A robot watches the floor ahead with ultrasonic sensors that sit on a shelf under its tray; this part aims one of them. The sensor is a board of 45 × 20 mm with two cans in front, 16 mm across, 12 mm long and 26 mm apart. Its middle must be 14 mm above the shelf, looking ahead and 35° down through a window that starts 8 mm in front of it. Between shelf and tray there are 27 mm. Two M3 × 12 screws come up through the 6 mm shelf, 28 mm to each side of the sensor's middle and 2 mm behind it. It carries 9 g, in a place where drinks get spilt. 240 are needed a year.

The angle is the whole task, so it is built into the part and needs no setting: a wall that leans forward by 35°, with the board glued flat on its back.

The wall is 10 mm thick. The cans pass through 16.3 mm holes, which line them up, and stand 2 mm proud, so the wall does not shade the beam. Cut level at the shelf and at 24 mm, the part leaves 3 mm under the tray.

A 9 mm boss at each end takes a melted-in M3 insert from below. Of the 12 mm screw 6 mm are left above the shelf, as long as the insert; the hole is 8 mm deep, so the screw does not bottom.

A slanted wall with upright bosses and crosswise holes would need a mould with slides. Printed in PA12 powder it needs no tool, and nylon does not mind spills.

CAD program (build123d, mm):

```python
"""Knee ranger holder."""

import math
from build123d import *

BOTTOM = (Align.CENTER, Align.CENTER, Align.MIN)


def pair(x, y):
    return [(x, y), (-x, y)]


RANGER_PITCH = 26
RANGER_CAN = 16
HOLDER_T = 10
TRAY_RANGER_RISE = 14
HOLDER_H = 24
HOLDER_SCREW = 28
KNEE_DIP = 35


def slab(x=(-600, 600), y=(-600, 600), z=(-600, 1700)):
    x, y, z = sorted(x), sorted(y), sorted(z)
    return Solid.make_box(x[1] - x[0], y[1] - y[0], z[1] - z[0], Plane((x[0], y[0], z[0])))


def ranger_seat(dip):
    """The back of the wall, on which the sensor's board lies; z is the beam."""
    return Plane(Pos(0, 0, TRAY_RANGER_RISE) * Rot(90 + dip, 0, 0))


def holder_screws(dip):
    """Near the middle of the holder's foot, to a whole millimetre."""
    return pair(HOLDER_SCREW, round((TRAY_RANGER_RISE - 4) * math.tan(math.radians(dip)) - HOLDER_T / 2))


def holes(spots, d):
    """Cuts round holes in the sketch that is being drawn."""
    with Locations(spots):
        Circle(d / 2, mode=Mode.SUBTRACT)


dip = KNEE_DIP

with BuildPart() as holder:
    with BuildSketch(ranger_seat(dip)):
        Rectangle(2 * HOLDER_SCREW, 3 * HOLDER_H)
        holes(pair(RANGER_PITCH / 2, 0), RANGER_CAN + 0.3)
    extrude(amount=HOLDER_T)
    add(slab(z=(0, HOLDER_H)), mode=Mode.INTERSECT)
    with Locations(holder_screws(dip)):
        Cylinder(4.5, 10, align=BOTTOM)
        Cylinder(2, 8, align=BOTTOM, mode=Mode.SUBTRACT)

result = holder.part
```
